- Fixed core of a quadcopter's outrunner motor: carries bearings and stator, and bolts to the arm. 12,000 a year.
- Datum: top face of the arm, on the motor's axis; heights in mm.
- Arm: four M3 screws from below on a 19 circle, reaching 4 above the datum.
- Two bearings, 4 x 12 x 4: lower one from 1.5 to 5.5, upper one from 11 to 15.
- Wound stator: bore 14.5, height 7, standing from 7 to 14. Its copper starts at 5 and reaches from 8.3 to 12.8 in radius; three leads go out below it.
- Rotor: a ring of 31 bore and 32.6 outside turns from 4 upward, with 0.2 air gap at the stator.
- Loads: 0.3 N m, 25 N thrust, 100 N knocks; 21,500 rpm.
- Open to outdoor air, which also cools the copper.

A 0.2 mm air gap leaves little room for eccentricity, so bearing seats and stator tube belong on one turned part. I use 7075-T6 bar.

The tube is 14.45 mm outside, which leaves a thin glue film in the stator's bore, and a 15.5 mm shoulder sets the stator's height. Both bearing seats are 11.985 mm, a light press. Between them a land of 10.6 mm bore stops each bearing at its depth, so they go in from opposite ends. Tube and upper seat are turned in one chucking; the lower seat follows from a collet and is held to 0.02 mm.

The foot is 27 mm across and 3.5 mm thick. That gives seven M3 threads and stays 0.5 mm below the spinning ring. The screws end 0.5 mm above it, still 1 mm short of the copper.

Four 10 mm scallops are milled between the screw holes. They leave four legs, and let air in and the leads out.

CAD program (build123d, mm):

```python
"""Motor base."""

from build123d import *

MOUNT_CIRCLE = 19  # the usual 2807 motor foot: four M3 on a 19 mm circle
BASE_D, BASE_T, SCALLOP_D = 27, 3.5, 10
TUBE_SHOULDER_D, TUBE_D, TUBE_TOP, LAND_D = 15.5, 14.5, 15, 10.6
BEARING_D = 12
BEARING_W = 4
BEARING_SEAT = BEARING_D - 0.015
BEARING_Z = (1.5, TUBE_TOP - BEARING_W)
STATOR_Z = 7
GLUE = 0.05
EDGE = 0.3  # lead-in and edge chamfers


def turned(profile):
    """A face in the XZ plane from (radius, z) corners, to revolve about Z."""
    return Face(Wire.make_polygon([(r, 0, z) for r, z in profile]))


seat, land, tube, shoulder = BEARING_SEAT / 2, LAND_D / 2, TUBE_D / 2 - GLUE / 2, TUBE_SHOULDER_D / 2
floor, ceiling = BEARING_Z[0] + BEARING_W, BEARING_Z[1]
with BuildPart() as part:
    revolve(turned([(seat + EDGE, 0), (BASE_D / 2, 0), (BASE_D / 2, BASE_T - EDGE), (BASE_D / 2 - EDGE, BASE_T), (shoulder, BASE_T), (shoulder, STATOR_Z),
                    (tube, STATOR_Z), (tube, TUBE_TOP - EDGE), (tube - EDGE, TUBE_TOP), (seat + EDGE, TUBE_TOP), (seat, TUBE_TOP - EDGE),
                    (seat, ceiling), (land, ceiling), (land, floor), (seat, floor), (seat, EDGE)]), Axis.Z)
    with PolarLocations(BASE_D / 2, 4):  # open between the four legs, for air and the leads
        Hole(SCALLOP_D / 2)
    with PolarLocations(MOUNT_CIRCLE / 2, 4, 45):
        Hole(1.5)  # M3

result = part.part
```
